- One half of a swing arm's housing. It closes on its counterpart in the plane of the swing axis (x) and the wheel axis (y), which cross at the datum.
- Gearmotor: 24.5 to 25 mm across, face at y = 48, two M3 holes 17 apart, a 7 mm boss between them.
- Pivots, clamped by M3 screws at x = ±23.5: a 10 mm hexagon from x = -14 to -26, and a 14 mm hexagon from x = 15 to 26. The second turns on a fixed 5 mm stem, which ends at x = 13 and carries a 9 mm clip.
- Torsion spring: 25.4 mm outside, at the +x end; its 3 mm wire end points outward at x = 26.2, away from the wheel.
- Two loop springs to the opposite arm, of 1 mm wire: they pass through the barrel's wall at x = ±17, away from the wheel, and hook into its bore, with tails that reach x = ±21.
- The motor's two leads, 1.6 mm each: out through the same side at x = 0.
- Stop: a fixed bar, 25 x 6 mm, at the -x end; rubber pads, 2 mm thick, meet it at ±20 degrees.
- The frame's walls are 68 mm apart.
- Load: 20 N at y = 92.5, and 60 N in a bump, which puts 150 N on each pad that meets the stop; spring torque up to 3 N m.
- Wet grass, grit; 4,000 a year.

At 4,000 a year, with this many seats in one piece, I mould it in glass-filled nylon. Everything opens toward the parting plane or along the pull, with about 1 degree of draft.

The barrel is 67 mm long and 32 across. Its 26 mm bore leaves 0.3 mm round the coil and a 3 mm wall. The spring's end lies in a notch through that wall: 3 N m at 15 mm is 200 N, and even on the 1.5 mm of straight wire alone that is 200 / (3 x 1.5) = 44 MPa.

Two ribs at each end hold the pivots in hexagonal seats, so the clamping screws find their threads once the drilled flats face up and down. Angled ledges carry the pads: 150 N on 5 x 4.5 mm is 6.7 MPa.

The motor tube is 31 mm across. Its ears have 3.8 mm flanges for two M3 bolts and stand 0.2 mm back from the parting plane, so they close on the gearbox before they meet. A 2 mm end wall takes the motor's face screws. A hole in the tube at y = 40 would let no water out: it would open onto the gearbox, which fills the tube from y = 27 to 48 and covers it. So the drain goes through the barrel's wall at x = 0, y = 0, where the barrel's bore is lowest and 0.8 mm clear of the motor's 24.4 mm can. Surface tension can hold 12 mm of water over a 2.5 mm hole, 9 of them above the 3 mm wall; over 5 mm it holds 6, which leaves 3 in the bore at most, so the hole is 5 mm wide. It is drilled after moulding, for the two arms of four in which this part lies underneath. In the other two it lies on top and stays undrilled, because a hole there would let water and grit fall on the motor. There the counterpart lies underneath, and I ask its designer for the same 5 mm hole. The model below is the drilled part; with DRILLED = False it is the moulding.

CAD program (FreeCAD, mm):

```python
"""Mirrored half."""

import math
import FreeCAD as App
import Part
from FreeCAD import Vector

SHEET = 2
BAY_L = 72
SCREW_HOLE = 3.2  # clearance for M3
SWING = 20  # either side of level
DRAFT = 1
BARREL_D = 32
BARREL_L = 67
TUBE_D = 31
TUBE_L = 50
HOUSING_WALL = 3
HOUSING_BLEND = 2  # where the tube meets the barrel and its ears
BARREL_EDGE = 1
BARREL_BORE = BARREL_D / 2 - HOUSING_WALL  # radius
EAR = (50, 16, 4)
EAR_BOLT_X = 21
EAR_BOLT_Y = TUBE_L - EAR[1] / 2
CLAMP_GAP = 0.2  # on each half: the ears close on a gearbox of 24.5 to 25
FACE_WALL = 2  # the gearbox is screwed to it
BARREL_SCREW_X = 23.5
BARREL_SCREW_SEAT = 15
DIMPLE = (6.2, 2.4, 13)  # either side of a barrel screw: y, diameter, floor
BULKHEADS = ((14.25, 3), (23, 2.5))  # two seats for each pivot: middle, thickness
SADDLE = (3.2, 1.8)  # two webs between the seats of the spring pivot: y, thickness
DRAIN_D = 5
DRILLED = True  # where this half lies underneath; False gives the moulding, which stays whole on top
LEAD_NOTCH = (3.6, 1.6)  # the halves grip the motor's two leads
PIVOT_AF = 10  # the hexagon clocks the cross thread
PIVOT_PLAY = 0.3  # either side of the wall
WALL_X = BAY_L / 2 - SHEET
PIVOT_TAIL = BULKHEADS[0][0] - 0.25  # it stops against the end of its seat
DRUM = (18, 7.8)  # diameter, length
PIVOT_HEX = WALL_X - DRUM[1] - PIVOT_PLAY - PIVOT_TAIL
SLEEVE = (14, 5)  # the spring pivot: across flats, bore
SLEEVE_TAIL = 15
SLEEVE_PLAY = 0.15  # at either end; the coil stays 0.25 or more off the wall
SLEEVE_L = WALL_X - DRUM[1] - SLEEVE_PLAY - SLEEVE_TAIL
CLIP = (4, 9, 0.7)  # DIN 6799: groove, outside, thickness
SPRING_WIRE = 3
SPRING_R = 11.2
SPRING_X = 26.2
HOOK_R = 3.8
HOOK_ROOTS = [math.sqrt(SPRING_R * (SPRING_R + 2 * s * HOOK_R)) for s in (1, -1)]  # from the axis to where each tail begins
STOP = (25, 6, 6)  # across the wings, their height, thickness
STOP_PAD = (5, 4.5, 2)
STOP_PAD_AT = (30.6, 9.5)  # along the barrel, and along a wing
LOOP_WIRE = 1
LOOP_X = 17
LOOP_NOTCH = (5.2, 2.8)  # the leg is free in it over the whole swing
LOOP_HOOK = (1.5, 2.5)  # radius, tail
MOTOR_D = 24.8  # 25D gearmotor
MOTOR_BUSH = (7, 2.5)
MOTOR_HOLES = 17  # two M3 in the gearbox's face
MOTOR_Y = TUBE_L - FACE_WALL
X_AXIS = Vector(1, 0, 0)
Y_AXIS = Vector(0, 1, 0)
Z_AXIS = Vector(0, 0, 1)


def rod(radius, x, length):
    """A cylinder along the x axis from x, its seam on the parting."""
    cylinder = Part.makeCylinder(radius, length)
    cylinder.Placement = App.Placement(Vector(x, 0, 0), App.Rotation(Vector(1, 1, 1), 120))
    return cylinder


def drafted_box(length, width, height, draft):
    """A block centred on the z axis, standing on z = 0; it narrows upwards where draft is positive."""
    x, y, d = length / 2, width / 2, height * math.tan(math.radians(draft))
    wedge = Part.makeWedge(-x, 0, -y, d - y, d - x, x, height, y, y - d, x - d)
    return wedge.rotated(Vector(0, 0, 0), X_AXIS, 90)


def rounded_rectangle(length, width, radius, centre):
    """A closed wire parallel to the XY plane."""
    x, y = length / 2 - radius, width / 2 - radius
    arcs = []
    for i, (sx, sy) in enumerate(((1, 1), (-1, 1), (-1, -1), (1, -1))):
        arcs.append(Part.makeCircle(radius, centre + Vector(sx * x, sy * y, 0), Z_AXIS, 90 * i, 90 * i + 90))
    edges = []
    for arc, following in zip(arcs, arcs[1:] + arcs[:1]):
        start = arc.valueAt(arc.LastParameter)
        end = following.valueAt(following.FirstParameter)
        edges += [arc, Part.makeLine(start, end)]
    return Part.Wire(edges)


def slot(length, width):
    """A face on the XY plane, its length along x."""
    r = width / 2
    x = length / 2 - r
    a, b, c, d = Vector(-x, -r, 0), Vector(x, -r, 0), Vector(x, r, 0), Vector(-x, r, 0)
    curves = [
        Part.LineSegment(a, b),
        Part.Arc(b, Vector(x + r, 0, 0), c),
        Part.LineSegment(c, d),
        Part.Arc(d, Vector(-x - r, 0, 0), a),
    ]
    return Part.Face(Part.Wire([curve.toShape() for curve in curves]))


def housing_skin():
    """The outside of a housing half: the barrel lies along x, the motor tube along +y, the parting on z = 0."""
    skin = rod(BARREL_D / 2, -BARREL_L, 2 * BARREL_L)
    skin = skin.fuse(Part.makeCylinder(TUBE_D / 2, TUBE_L + 5, Vector(0, 0, 0), Y_AXIS))
    skin = skin.makeFillet(HOUSING_BLEND, [e for e in skin.Edges if isinstance(e.Curve, Part.BSplineCurve)])
    inset = EAR[2] * math.tan(math.radians(2 * DRAFT))
    ears = Part.makeLoft([
        rounded_rectangle(EAR[0], 2 * EAR[1], 1, Vector(0, TUBE_L, 0)),
        rounded_rectangle(EAR[0] - 2 * inset, 2 * EAR[1] - 2 * inset, 1 - inset, Vector(0, TUBE_L, EAR[2])),
    ], True, True)
    skin = skin.fuse(ears).removeSplitter()
    # drafted ends
    skin = skin.common(drafted_box(BARREL_L, 2 * TUBE_L, BARREL_D, DRAFT)).removeSplitter()
    skin = skin.makeFillet(BARREL_EDGE, [
        e for e in skin.Edges if abs(e.CenterOfMass.x) > BARREL_L / 2 - 1 and e.CenterOfMass.z > 1
    ])
    skin = skin.makeFillet(HOUSING_BLEND, [
        e for e in skin.Edges
        if isinstance(e.Curve, Part.Line) and abs(e.CenterOfMass.z - EAR[2]) < 0.01 and abs(e.CenterOfMass.x) < TUBE_D / 2
    ])
    return skin


def housing_seats():
    """Seats for the barrel screws' heads, and the small holes beside them."""
    y, d, floor = DIMPLE
    seats = []
    for s in (-1, 1):
        seats.append(Part.makeCone(3, 3.15, 3, Vector(s * BARREL_SCREW_X, 0, BARREL_SCREW_SEAT)))
        for t in (-1, 1):
            seats.append(Part.makeCone(d / 2, d / 2 + 0.1, 4, Vector(s * BARREL_SCREW_X, t * y, floor)))
    return seats


def buffer_seat(side):
    """Where a buffer lies in a half whose stop is at +x: z = 0 is the face of the wing at the end of the swing."""
    swing = App.Placement(Vector(0, 0, 0), App.Rotation(X_AXIS, side * SWING))
    return swing * App.Placement(Vector(STOP_PAD_AT[0], side * STOP_PAD_AT[1], STOP[1] / 2), App.Rotation())


def make_housing_half():
    """The stop lies in the barrel's end at +x, the spring in that at -x."""
    bore, ((inner, _), (outer, _)), post = BARREL_BORE, BULKHEADS, HOOK_R - SPRING_WIRE / 2

    webs = []
    for x, thickness in BULKHEADS:
        for s in (-1, 1):
            webs.append(drafted_box(thickness, BARREL_D, BARREL_D / 2, -DRAFT).translated(Vector(s * x, 0, 0)))
    for s in (-1, 1):
        web = drafted_box(outer - inner, SADDLE[1], BARREL_D / 2, -DRAFT)
        webs.append(web.translated(Vector(-(inner + outer) / 2, s * SADDLE[0], 0)))
    ribs = webs[0].multiFuse(webs[1:]).removeSplitter()
    for s in (-1, 1):  # the barrel screws' way to the pivots
        ribs = ribs.cut(drafted_box(5, 3.9, BARREL_D / 2, DRAFT).translated(Vector(s * outer, 0, 0)))
    for side in (-1, 1):  # ledges for the buffers
        near, far = (
            buffer_seat(side).multVec(Vector(0, side * k * STOP_PAD[1] / 2, STOP_PAD[2])) for k in (-1, 2)
        )
        corners = [
            Vector(outer, near.y, near.z),
            Vector(outer, far.y, far.z),
            Vector(outer, far.y, BARREL_D / 2),
            Vector(outer, near.y - side * 0.3, BARREL_D / 2),
        ]
        ledge = Part.Face(Part.makePolygon(corners + corners[:1])).extrude(Vector(BARREL_L / 2, 0, 0))
        ribs = ribs.fuse(ledge)
    ribs = ribs.removeSplitter()

    room = rod(bore, -BARREL_L, 2 * BARREL_L)
    room = room.fuse(Part.makeCylinder(MOTOR_D / 2, TUBE_L, Vector(0, 0, 0), Y_AXIS))
    # drafted face wall: the gearbox's rim seats on it
    limits = drafted_box(2 * BARREL_L, 2 * MOTOR_Y, BARREL_D / 2, -DRAFT / 2)
    limits = limits.rotated(Vector(0, 0, 0), X_AXIS, 180).translated(Vector(0, 0, bore + 1))
    room = room.common(limits).cut(ribs)

    # its mouth is rounded to the spring's bend
    r = SPRING_WIRE / 2 + 0.03
    root = -HOOK_ROOTS[0]
    bend = Vector(r + post, root, 0)
    bend_start = Vector(r, root, 0)
    bend_middle = bend + Vector(post * math.cos(math.radians(150)), post * math.sin(math.radians(150)), 0)
    bend_end = bend + Vector(-post / 2, post * math.sin(math.radians(120)), 0)
    sides = Part.makePolygon([
        bend_end,
        Vector(r + post / 2, root + post, 0),
        Vector(0, root + post, 0),
        Vector(0, root - HOUSING_WALL, 0),
        Vector(r, root - HOUSING_WALL, 0),
        bend_start,
    ])
    profile = Part.Wire([Part.Arc(bend_start, bend_middle, bend_end).toShape()] + sides.Edges)
    hook_notch = Part.Face(profile).revolve(Vector(0, 0, 0), Y_AXIS, 360)

    cuts = [room]
    for tail, flats, length in ((PIVOT_TAIL, PIVOT_AF, PIVOT_HEX), (-SLEEVE_TAIL, SLEEVE[0], -SLEEVE_L)):  # seats for the pivots
        corner_r = flats / 2 / math.cos(math.radians(30))
        corners = [
            Vector(tail, corner_r * math.cos(math.radians(60 * i)), corner_r * math.sin(math.radians(60 * i)))
            for i in range(6)
        ]
        cuts.append(Part.Face(Part.makePolygon(corners + corners[:1])).extrude(Vector(length, 0, 0)))
    # room for the stem's clip
    cuts.append(rod(CLIP[1] / 2 + 0.5, -SLEEVE_TAIL, SLEEVE_TAIL - MOTOR_D / 2))
    # notches for the motor's leads and the loop springs
    upright = App.Rotation(X_AXIS, 90)
    notch = slot(*LEAD_NOTCH)
    notch.Placement = App.Placement(Vector(0, 2 - bore, 0), upright)
    cuts.append(notch.extrude(Vector(0, -2 * HOUSING_WALL, 0)))
    for s in (-1, 1):
        notch = slot(*LOOP_NOTCH)
        notch.Placement = App.Placement(Vector(s * LOOP_X, 2 - bore, 0), upright * App.Rotation(Z_AXIS, 90))
        cuts.append(notch.extrude(Vector(0, -2 * HOUSING_WALL, 0)))
    groove = sum(LOOP_HOOK) + 0.3  # in which a loop spring's hook turns
    for x in (-LOOP_X - groove, LOOP_X):
        cuts.append(rod(LOOP_WIRE / 2 + 0.02, x, groove).translated(Vector(0, -bore, 0)))
    cuts.append(hook_notch.translated(Vector(-SPRING_X, 0, 0)))
    # notches for the gearbox's bush and screws
    for x, radius in ((0, MOTOR_BUSH[0] / 2 + 0.2), (-MOTOR_HOLES / 2, SCREW_HOLE / 2), (MOTOR_HOLES / 2, SCREW_HOLE / 2)):
        cuts.append(Part.makeCylinder(radius, FACE_WALL, Vector(x, TUBE_L, 0), Vector(0, -1, 0)))
    # the halves close on the gearbox before they meet
    cuts.append(Part.makeBox(BARREL_L, 2 * (TUBE_L - 20), 2 * CLAMP_GAP, Vector(-BARREL_L / 2, 20, -CLAMP_GAP)))
    cuts += housing_seats()
    for s in (-1, 1):
        cuts.append(Part.makeCone(1.66, 1.6, HOUSING_WALL + 1, Vector(s * BARREL_SCREW_X, 0, bore - 1)))
    for s in (-1, 1):
        cuts.append(Part.makeCone(1.7, 1.6, EAR[2] + 1, Vector(s * EAR_BOLT_X, EAR_BOLT_Y, 0)))
    if DRILLED:  # the drain, at the barrel's lowest place
        cuts.append(Part.makeCylinder(DRAIN_D / 2, HOUSING_WALL + 2, Vector(0, 0, bore - 1)))

    half = housing_skin()
    for tool in cuts:
        half = half.cut(tool)
    return half.removeSplitter()


result = make_housing_half().mirror(Vector(0, 0, 0), X_AXIS)
Part.show(result)
```
